- Rotating valve of an oil motor: joins seven chambers to two ports in turn, six times a revolution. The ports must never be joined.
- Datum: the front face, which runs on a flat plate with seven radial slots, 5.8 wide and 8.8 long, centred at 24 mm radius.
- One port's oil surrounds the rim, in a gallery from z = 4 to 20 beyond a 64 mm bore.
- The other port's oil arrives at the back, z = 14, in a ring groove from 18 to 24.2 mm radius in a plate pressed against it.
- Driven by a crowned link at z = 1 to 9: 12 teeth, module 2, 25°, 4.5 mm thick on the 24 mm pitch circle. A 14 mm stop reaches in from the back to z = 10.
- Timing: one of the seven slots is at the top, on +Y. When its chamber is smallest, the link holds a tooth space of the disc's spline at the top too.
- Up to 230 bar at either port, 240 rpm, both directions.
- 8,000 a year.

Six fillings and six emptyings a turn ask for twelve windows, joined to the two ports alternately. I give them the slots' own shape, 5.8 x 8.8 mm at 24 mm radius. The lands between them are then just wider than a slot: at the inner ends they overlap it by about 0.07 mm a side, so a slot is closed before it changes port.

All windows are 10.5 mm deep in a disc 14 mm thick. Six open to the rim through 5.5 mm radial holes, and keep a 3.5 mm floor against the other port's oil. The other six are met from the back by 6 mm holes at 21.2 mm radius, inside the ring groove.

The front is relieved by 0.5 mm within a 35 mm circle, which leaves a narrow land to lap. The rim has 0.08 mm of play in its bore. Sliding faces and a spline in one piece call for 20MnCr5, turned from bar, carburised, ground and lapped.

The part in FreeCAD (millimetres):

```python
"""Disc valve."""

import FreeCAD as App
import Part
from FreeCAD import Vector
from math import acos, cos, degrees, radians, sin, tan

ROLLERS = 7
LOBES = ROLLERS - 1
TEETH = 12
MODULE = 2
PRESSURE_ANGLE = 25
SPACE_W = 4.8
MAJOR_D = 29.6
MINOR_D = 25
SLOT_W = 5.8
SLOT_R = 24
SLOT_L = 3
DISC_D, DISC_T, DISC_LEAD, WINDOW_DEPTH, DISC_RELIEF_D, RELIEF, SLIP = 64, 14, 1, 10.5, 35, 0.5, 0.08
FEED_D, FEED_R, FEED_DEPTH, RIM_HOLE, Z_RIM_HOLE = 6, 21.2, 9, 5.5, 7
RIM_WINDOW, BACK_WINDOW = 75, 105  # a land covers the top slot when its chamber is smallest
ORIGIN, Y_AXIS, Z_AXIS = Vector(0, 0, 0), Vector(0, 1, 0), Vector(0, 0, 1)


def polar(r, angle):
    return Vector(r * cos(radians(angle)), r * sin(radians(angle)), 0)


def ring(shape, count, start):
    """Copies of the shape, evenly spaced around the Z axis."""
    return [shape.rotated(ORIGIN, Z_AXIS, start + i * 360 / count) for i in range(count)]


def point_length(d, angle=140):
    return d / 2 / tan(radians(angle / 2))


def drilled(d, depth):
    """A blind hole down from z = 0 that ends in the drill's point."""
    point = point_length(d)
    hole = Part.makeCylinder(d / 2, depth, Vector(0, 0, -depth))
    return hole.fuse(Part.makeCone(0, d / 2, point, Vector(0, 0, -depth - point)))


def flank(width, outer_d, inner_d):
    """Three points (radius, half angle) up the flank of a tooth that has this width on the pitch circle."""
    pitch_d, alpha = MODULE * TEETH, radians(PRESSURE_ANGLE)
    points = []
    for d in (inner_d, (inner_d + outer_d) / 2, outer_d):
        local = acos(pitch_d * cos(alpha) / d)
        points.append((d / 2, degrees(width / pitch_d + tan(alpha) - alpha - tan(local) + local)))
    return points


def spline_outline():
    """The disc's splined hole, with a tooth space on +Y."""
    side, pitch = flank(SPACE_W, MAJOR_D, MINOR_D), 360 / TEETH
    edges = []
    for middle in range(0, 360, 360 // TEETH):
        rise, fall = ([polar(r, middle + way * a) for r, a in side] for way in (-1, 1))
        edges += [
            Part.Arc(*rise).toShape(),
            Part.Arc(rise[2], polar(MAJOR_D / 2, middle), fall[2]).toShape(),
            Part.Arc(*fall[::-1]).toShape(),
            Part.Arc(fall[0], polar(MINOR_D / 2, middle + pitch / 2), polar(MINOR_D / 2, middle + pitch - side[0][1])).toShape(),
        ]
    return Part.Face(Part.Wire(edges))


def slot_outline():
    """A radial slot on the X axis."""
    x1, x2, r = SLOT_R - SLOT_L / 2, SLOT_R + SLOT_L / 2, SLOT_W / 2
    return Part.Face(Part.Wire([
        Part.LineSegment(Vector(x1, -r, 0), Vector(x2, -r, 0)).toShape(),
        Part.Arc(Vector(x2, -r, 0), Vector(x2 + r, 0, 0), Vector(x2, r, 0)).toShape(),
        Part.LineSegment(Vector(x2, r, 0), Vector(x1, r, 0)).toShape(),
        Part.Arc(Vector(x1, r, 0), Vector(x1 - r, 0, 0), Vector(x1, -r, 0)).toShape(),
    ]))


disc = Part.makeCylinder((DISC_D - SLIP) / 2, DISC_T)
disc = disc.makeChamfer(DISC_LEAD, [max(disc.Edges, key=lambda e: e.CenterOfMass.z)])
disc = disc.cut(Part.makeCylinder(DISC_RELIEF_D / 2, RELIEF))
disc = disc.cut(spline_outline().extrude(Vector(0, 0, DISC_T)))

window = slot_outline().extrude(Vector(0, 0, WINDOW_DEPTH))
disc = disc.cut(ring(window, 2 * LOBES, RIM_WINDOW))

feed = drilled(FEED_D, FEED_DEPTH).translated(Vector(FEED_R, 0, DISC_T))
disc = disc.cut(ring(feed, LOBES, BACK_WINDOW))

rim_hole = drilled(RIM_HOLE, DISC_D / 2 - SLOT_R).rotated(ORIGIN, Y_AXIS, 90)
rim_hole = rim_hole.translated(Vector(DISC_D / 2, 0, Z_RIM_HOLE))
disc = disc.cut(ring(rim_hole, LOBES, RIM_WINDOW))

result = disc.removeSplitter()
Part.show(result)
```
